The cleaning robot's battery needs a seat inside the sealed electrics box. The pack is 200 mm wide, 275 long and 78 high, and weighs 7.9 kg. The robot may be stood on its side or end in a van, so the seat must hold 78 N in any direction.

Measure from the seat's centre on the box floor. Four M5 studs rise 10 mm from the floor, 119 mm to each side and 110 mm ahead and astern. Their nuts go on from above, before the battery. The box walls are 145 mm to each side and 160 mm astern; an electronics plate begins 146 mm ahead.

A hook-and-loop strap, 38 mm wide and 1.5 mm thick, runs up both long sides of the pack and closes on top. It needs an anchor on each side. Dry inside, up to 60 °C. One per robot, 300 a year.

A shallow tray cut and folded from one piece of 2 mm 5052 locates the pack on four sides and needs no joints. Inside the dry box it is only tumbled.

The lips stand 20 mm high. Those at the ends leave 1 mm to the battery. Those at the sides stand 1.5 mm off it, because the strap passes between.

Each side lip is 150 mm long and has a 40 × 3 mm slot. The 6 mm of metal above the slot is the bar that the strap loops round, so no separate anchor is needed.

The floor is 260 mm wide at its corners only. These four ears reach past the battery to the studs, and the nuts stay accessible from above. Between the ears the floor is cut back for the side lips, with relief at each bend. The stud holes are 5.5 mm, so the tray drops over all four M5 studs with 0.25 mm of play around each; that allows holes and studs to be 0.1 mm out of place each. An M5 nut's face is only about 6.9 mm across. Here it has a seat 0.7 mm wide, and still 0.45 mm where a stud touches the edge of its hole; a 6.6 mm hole would leave 0.15 mm at best. The nuts therefore need no washers, and 8 mm of stud is left above the tray for each.

CAD program (OpenSCAD, mm):

```openscad
// Battery tray.

$fn = 96;
eps = 0.01;

STUD_HOLE = 5.5;  // ISO 273 clearance hole, M5
SHEET = 2;
BATTERY = [200, 275, 78];
TRAY_W = 260;
TRAY_LIP = 20;
SIDE_LIP_L = 150;
TRAY_STUD_X = 119;
TRAY_STUD_Y = 110;
STRAP_T = 1.5;
STRAP_SLOT = [40, 3];
STRAP_BAR = 6;
TRAY_STUDS = [for (j = [-1, 1], i = [-1, 1]) [i * TRAY_STUD_X, j * TRAY_STUD_Y]];

TRAY_IN = BATTERY[1] / 2 + 1;
TRAY_SIDE = BATTERY[0] / 2 + STRAP_T;
STRAP_SLOT_Z = TRAY_LIP - STRAP_BAR - STRAP_SLOT[1] / 2;

module rounded_rect(size, radius) {
    offset(r = radius)
        square([size[0] - 2 * radius, size[1] - 2 * radius], center = true);
}

// Upright section with its two bottom corners rounded.
module trough(half, bottom, top, radius) {
    hull() {
        for (i = [-1, 1])
            translate([i * (half - radius), bottom + radius])
                circle(r = radius);
        translate([-half, bottom + radius])
            square([2 * half, top - bottom - radius]);
    }
}

// Edge-on view of bent sheet, from the half width between its lips.
module strip(inside, thickness, radius) {
    difference() {
        trough(inside + thickness, 0, TRAY_LIP, radius + thickness);
        trough(inside, thickness, TRAY_LIP + eps, radius);
    }
}

// With an ear for each stud, and the reliefs of the side lips.
module tray_floor() {
    difference() {
        rounded_rect([TRAY_W, 2 * (TRAY_IN - 2 * SHEET)], 5);
        for (i = [-1, 1])
            translate([i * TRAY_W / 2, 0])
                square([TRAY_W - 2 * (TRAY_SIDE - 2 * SHEET), SIDE_LIP_L + 4 * SHEET], center = true);
    }
}

module tray() {
    difference() {
        union() {
            linear_extrude(SHEET)
                tray_floor();
            rotate([90, 0, 90])
                linear_extrude(BATTERY[0], center = true)
                    strip(TRAY_IN, SHEET, SHEET);
            rotate([90, 0, 0])
                linear_extrude(SIDE_LIP_L, center = true)
                    strip(TRAY_SIDE, SHEET, SHEET);
        }
        translate([0, 0, STRAP_SLOT_Z])
            rotate([90, 0, 90])
                linear_extrude(2 * TRAY_W, center = true)
                    rounded_rect(STRAP_SLOT, 1);
        for (p = TRAY_STUDS)
            translate([p[0], p[1], -eps])
                cylinder(d = STUD_HOLE, h = SHEET + 2 * eps);
    }
}

tray();
```
